An inert practice dummy copies the outer shape of an underwater vehicle's payload, and its body is stacked from three slabs. This is the middle one, filling the 50 mm between the flat faces of its neighbours. Seen along the axis, the outline is an arc of radius 47 mm about the axis and one of radius 60 mm centred 121 mm below it, joined by tangents. An M6 rod on the axis and an M12 screw 121 mm below it clamp the stack. The payload shows an 8 mm round pit in each flank, 14 mm below the axis and 28 mm from the rear face. The dummy should hang nearly weightless in sea water and survive knocks. We need 40 a year.

Weight in water decides the material. The slab holds about 1.1 L. Solid HDPE at 0.95 kg/L floats by 1.1 × (1.025 − 0.95) ≈ 0.08 kg, which the steel screws of the stack help to cancel. PVC at 1.4 kg/L would sink by 0.4 kg. A hollow body could match too, but it would need seals or drain holes.

HDPE plate comes 50 mm thick, so the outline is cut in one piece with a 12 mm cutter and both faces stay flat for stacking. The holes are plain clearance, 6.6 mm for the rod and 13.5 mm for the screw, since the clamping does the work.

The two flank pits are blind and drilled from the sides. The outline is rounded to 2 mm on both faces, so a small step between slabs does not catch a line.

The model, in build123d:

```python
"""Dummy middle slab."""

import math
from build123d import *

EDGE_R = 2  # on the edges of routed plates
CLEAR = {2: 2.4, 3: 3.4, 4: 4.5, 5: 5.5, 6: 6.6, 8: 9, 10: 11, 12: 13.5}
SLAB_T = 50
DUMMY_R, DUMMY_LOW_R, DUMMY_DROP = 47, 60, 121
DUMMY_SIDE_HOLE = (-14, 8)


def polar(radius, angle):
    return radius * math.cos(math.radians(angle)), radius * math.sin(math.radians(angle))


def facing(point, way):
    """A place whose z points that way."""
    return Location(Plane(point, z_dir=way))


def slab():
    lean = math.degrees(math.asin((DUMMY_LOW_R - DUMMY_R) / DUMMY_DROP))
    top, low = polar(DUMMY_R, lean), polar(DUMMY_LOW_R, lean)
    with BuildPart() as solid:
        with BuildSketch():
            with BuildLine():
                Line(top, (low[0], low[1] - DUMMY_DROP))
                ThreePointArc((low[0], low[1] - DUMMY_DROP), (0, -DUMMY_DROP - DUMMY_LOW_R), (-low[0], low[1] - DUMMY_DROP))
                Line((-low[0], low[1] - DUMMY_DROP), (-top[0], top[1]))
                ThreePointArc((-top[0], top[1]), (0, DUMMY_R), top)
            make_face()
        extrude(amount=SLAB_T)
        fillet(solid.edges().group_by(Axis.Z)[-1], EDGE_R)
        Hole(CLEAR[6] / 2)
        with Locations((0, -DUMMY_DROP)):
            Hole(CLEAR[12] / 2)
    return solid.part


def side_holes(z):
    return [facing((x, DUMMY_SIDE_HOLE[0], z), (x, 0, 0)) for x in (DUMMY_R + 2, -DUMMY_R - 2)]


with BuildPart() as middle:
    add(slab())
    fillet(middle.faces().sort_by(Axis.Z)[0].outer_wire().edges(), EDGE_R)
    with Locations(*side_holes(SLAB_T - 22)):
        Hole(DUMMY_SIDE_HOLE[1] / 2, 10)

result = middle.part
```
